The gap between the floor and the edging of a machine bed has to be closed at its four corners, left and right, 800 times a year. Take the upright line where the bed's end face and side face would meet as datum. A straight skirt ends 275 mm along the end face; the side is to be covered for 490 mm. A 4 mm plate, its top 197 mm above the floor, carries the cover from inside: its edge stands 19 mm outside both faces, with a corner of 119 mm radius. Edging hangs over the top, its inner surface 22 mm outside the faces, down to 165 mm. Brooms and boots knock against the cover, and the floor is uneven.

For a light cover that only meets brooms and boots, 2 mm DC01 is enough, laser cut and folded.

The sheet follows the inner plate at 119 mm inside radius, so it lies on the plate's edge for welding. Its outside then stands 21 mm from the bed's faces and slips behind the edging with 1 mm to spare. It is 167 mm high: from the plate's top down to 30 mm above the floor, which leaves room for an uneven floor.

On the end face it stops 1 mm short of the next skirt. On the side nothing follows, so the sheet turns in by 30 mm, which stiffens the free end and hides its raw edge.

Top and bottom edges are alike, with no holes, so the same piece turned over fits the other hand.

The part in build123d (millimetres):

```python
"""Corner skirt.

x counts from the bed's middle and y from its end face, so the brief's datum line stands at x = 1100, y = 0.
z = 0 lies half way up the skirt, 113.5 above the floor.
"""

from build123d import *

HALF = 1100
SKIN = 2  # sheet of the covers, and its inside bend radius
CORNER_R, CORNER_X, CORNER_Y = 100, 825, 490  # the bed's corner: its radius, and where the stretch to be covered ends on end face (from the bed's middle) and side
SILL_Z = (165, 200)
SILL_T = 3
SKIRT_FOOT = 30
SKIRT_PROUD = 21
SKIRT_RETURN = 30
PANEL_GAP = 1
UP = (0, 0, 1)
RIGHT = (1, 0, 0)
BACK = (0, 1, 0)


def around(middle, size):
    return middle - size / 2, middle + size / 2


def outline(corners):
    """A sketch through corners (u, v), or (u, v, radius) where they are rounded."""
    with BuildSketch() as sketch:
        Polygon(*[c[:2] for c in corners], align=None)
        for radius in {c[2] for c in corners if len(c) > 2}:
            fillet([sketch.vertices().sort_by_distance((*c[:2], 0))[0] for c in corners if c[2:] == (radius,)], radius)
    return sketch.sketch


def folded(corners, t=SKIN, radius=None):
    """The section of a folded sheet. The metal lies left of the line through corners; a third number is that bend's inside radius."""
    points = [Vector(*c[:2]) for c in corners]
    ways = [(b - a).normalized() for a, b in zip(points, points[1:])]
    lefts = [Vector(-w.Y, w.X) for w in ways]
    near, far = [tuple(corners[0])], [tuple(points[0] + lefts[0] * t)[:2]]
    for k in range(1, len(points) - 1):
        inside = corners[k][2] if len(corners[k]) > 2 else radius or t
        turns_left = ways[k - 1].cross(ways[k]).Z > 0
        behind = points[k] + (lefts[k - 1] + lefts[k]) * (t / (1 + lefts[k - 1].dot(lefts[k])))
        near.append((*corners[k][:2], inside + t * turns_left))
        far.append((behind.X, behind.Y, inside + t * (not turns_left)))
    return outline([*near, tuple(corners[-1]), tuple(points[-1] + lefts[-1] * t)[:2], *far[::-1]])


def prism(sketch, axis, span, mode=Mode.ADD):
    """Extrudes a sketch of (y, z), (x, z) or (x, y) along the third axis."""
    plane, way = {"x": (Plane.YZ, RIGHT), "y": (Plane.XZ, BACK), "z": (Plane.XY, UP)}[axis]
    return extrude(Pos(Vector(way) * min(span)) * (plane.location * sketch), abs(span[1] - span[0]), dir=way, mode=mode)


SKIRT_Z = (SKIRT_FOOT, SILL_Z[1] - SILL_T)

with BuildPart() as part:
    x = HALF + SKIRT_PROUD
    prism(folded([(CORNER_X + PANEL_GAP, -SKIRT_PROUD), (x, -SKIRT_PROUD, CORNER_R + SKIRT_PROUD - SKIN), (x, CORNER_Y), (x - SKIRT_RETURN, CORNER_Y)]), "z", around(0, SKIRT_Z[1] - SKIRT_Z[0]))

result = part.part
```
